A robot drives up to a wall dock and must take 29 V and 6 A from two sprung pins, one per pole. Design the contact that each pin lands on; both poles use the same part, so 2,000 are needed a year.

- The robot may stop up to 25 mm off to either side.
- The contacts sit on a plastic wall 3 mm thick, one above the other, 34 mm apart. Each has two holes in the wall, 44 mm apart: one of 3.4 mm, and one of 5.2 mm that holds a metal spacer for the cable lug.
- M3 x 8 screws come from inside the wall, and reach up to 5 mm beyond its outer face.
- A skirt below flares out toward the floor. Its upper edge stands out from the wall's surface by 8 mm at the lower contact and 10 mm at the upper. The contact face must stand farther out than that edge.
- Rain, and the wear of daily docking.

The pin may land anywhere in a 50 mm stretch, so the contact is a horizontal bar: 70 mm long and 10 mm wide at its foot, with round ends. Its face is flat for 30 mm each way from the middle.

It stands 11 mm off the wall, 1 mm beyond the skirt's edge at the upper place and 3 mm at the lower, so one part serves both poles. Edges of 2 mm radius let a pin slide on without catching.

The 3 mm thick foot covers the 5.2 mm hole with 2.4 mm to spare on each side. Above it the bar narrows to 7 mm.

Brass C360 conducts well and mills quickly, and nickel plating protects it from rain and wear. The two M3 threads are blind, 6 mm deep from behind. The screws need 5, and about 3 mm of metal remains over the drill's tip, so the contact face stays unbroken and no water gets in along a thread.

The model, in OpenSCAD:

```openscad
// Charging bar.

$fn = 96;

PITCH = [[3, 0.5], [4, 0.7], [5, 0.8], [6, 1], [8, 1.25]];
BAR_L = 70;
BAR_W = 10;
BAR_FOOT = 3;
BAR_H = 11;
BAR_STEP = 1.5;
BAR_EDGE = 2;
BAR_SCREW_X = 22;
BAR_THREAD = 6;
eps = 0.01;

// A blind thread from z = 0 down, with three pitches of tap drill beyond it.
module tapped(d, depth) {
    pitch = lookup(d, PITCH);
    core = (d - pitch) / 2;
    end = depth + 3 * pitch;
    rotate_extrude()
        polygon([
            [0, eps], [0, -end - core / tan(70)], [core, -end],
            [core, -depth], [d / 2, -depth], [d / 2, eps]
        ]);
}

// An upright pin with its top edge rounded by edge.
module rounded_pin(r, h, edge) {
    rotate_extrude()
        polygon(concat(
            [[0, 0], [r, 0]],
            [for (a = [0 : 360 / $fn : 90])
                [r - edge + edge * cos(a), h - edge + edge * sin(a)]],
            [[0, h]]
        ));
}

// Copies of the children at both ends of a slot, joined.
module slot(length, width) {
    hull()
        for (s = [-1, 1])
            translate([s * (length - width) / 2, 0, 0])
                children();
}

difference() {
    union() {
        slot(BAR_L, BAR_W)
            cylinder(r = BAR_W / 2, h = BAR_FOOT);
        slot(BAR_L - 2 * BAR_STEP, BAR_W - 2 * BAR_STEP)
            rounded_pin(BAR_W / 2 - BAR_STEP, BAR_H, BAR_EDGE);
    }
    for (s = [-1, 1])
        translate([s * BAR_SCREW_X, 0, 0])
            rotate([180, 0, 0])
                tapped(3, BAR_THREAD);
}
```
